- Fixes the inner end of a tubular stay in the hub that carries two fan motors.
- Distances are from the hub's centre. Each hub arm ends at 45 mm and is 26 mm wide and 22 mm high. A reamed 18 mm bore runs along it to an open wire space that begins at 27 mm.
- The stay is a 7075-T6 aluminium tube, 16 mm outside and 14 mm inside, and should also begin at 27 mm.
- Wires run out through the tube, so nothing may narrow it.
- The stay's far end is 363 mm out and may push with 90 N along the fan's axis, which is 29 N·m at the arm's face.
- The joint is permanent and must set the stay's depth without a gauge.
- 12 are needed each year.

Bending is highest where the stay leaves the hub, so the joint should thicken the tube there as well as hold it. A turned 6061 sleeve does both.

Its first 18.5 mm is 17.95 mm across, and all but the first 0.5 mm of that is glued into the arm's bore. A 20 mm collar then meets the arm's face and sets the sleeve's depth. The sleeve carries on to 41.5 mm in all, so the tube is glued over 41 mm, more than twice the length that the arm offers.

Just inside the arm's face tube and sleeve bend as one, 17.95 mm outside and 14 mm inside. The 29 N·m gives about 80 MPa there. The weakest section is the bare tube where it leaves the sleeve, 68 mm from the hub's centre. There 90 N on a lever of 295 mm gives about 160 MPa, a third of the 500 MPa or so at which 7075-T6 yields.

The bore is 16.1 mm, and ends in a lip of 14 mm bore at the sleeve's inner end. Were it 16.1 mm right through, nothing would stop the tube where the wire space begins, and the joint would not set the stay's depth. The lip is 0.5 mm long and reaches that far into the wire space, so that the tube meets it and begins at 27 mm. The tube's own 14 mm bore stays free.

The part in build123d (millimetres):

```python
"""Stay sleeve. Z runs outward along the stay from the tube's inner end, which lies 27 mm from the hub's centre."""

from build123d import *

STAY_D, STAY_WALL = 16, 1
SLEEVE_D, SLEEVE_SPIGOT, SLEEVE_L = 20, 18, 41
SLEEVE_LIP = 0.5  # it stops the tube, and is added to the sleeve's length
HUB_ROOM = 54
HUB_ARM_R = 45
SLIP = 0.05
LEAD_IN = 0.5


def lathe(*outline):
    """A turned body from its half section: diameter, z, and the chamfer of that corner if it has one."""
    with BuildPart() as part:
        with BuildSketch(Plane.XZ) as section:
            with BuildLine():
                Polyline([(d / 2, z) for d, z, *_ in outline], close=True)
            make_face()
            for d, z, *edge in outline:
                if edge:
                    chamfer(section.vertices().sort_by_distance((d / 2, z, 0))[0], *edge)
        revolve(axis=Axis.Z)
    return part.part


STAY_BORE, STAY_SEAT = STAY_D - 2 * STAY_WALL, STAY_D + 0.1
STAY_START = HUB_ROOM / 2
SPIGOT_IN_HUB = HUB_ARM_R - STAY_START

result = lathe((STAY_BORE, -SLEEVE_LIP), (SLEEVE_SPIGOT - SLIP, -SLEEVE_LIP, 0.3), (SLEEVE_SPIGOT - SLIP, SPIGOT_IN_HUB), (SLEEVE_D, SPIGOT_IN_HUB), (SLEEVE_D, SLEEVE_L, LEAD_IN), (STAY_SEAT, SLEEVE_L, LEAD_IN),
               (STAY_SEAT, 0), (STAY_BORE, 0))
```
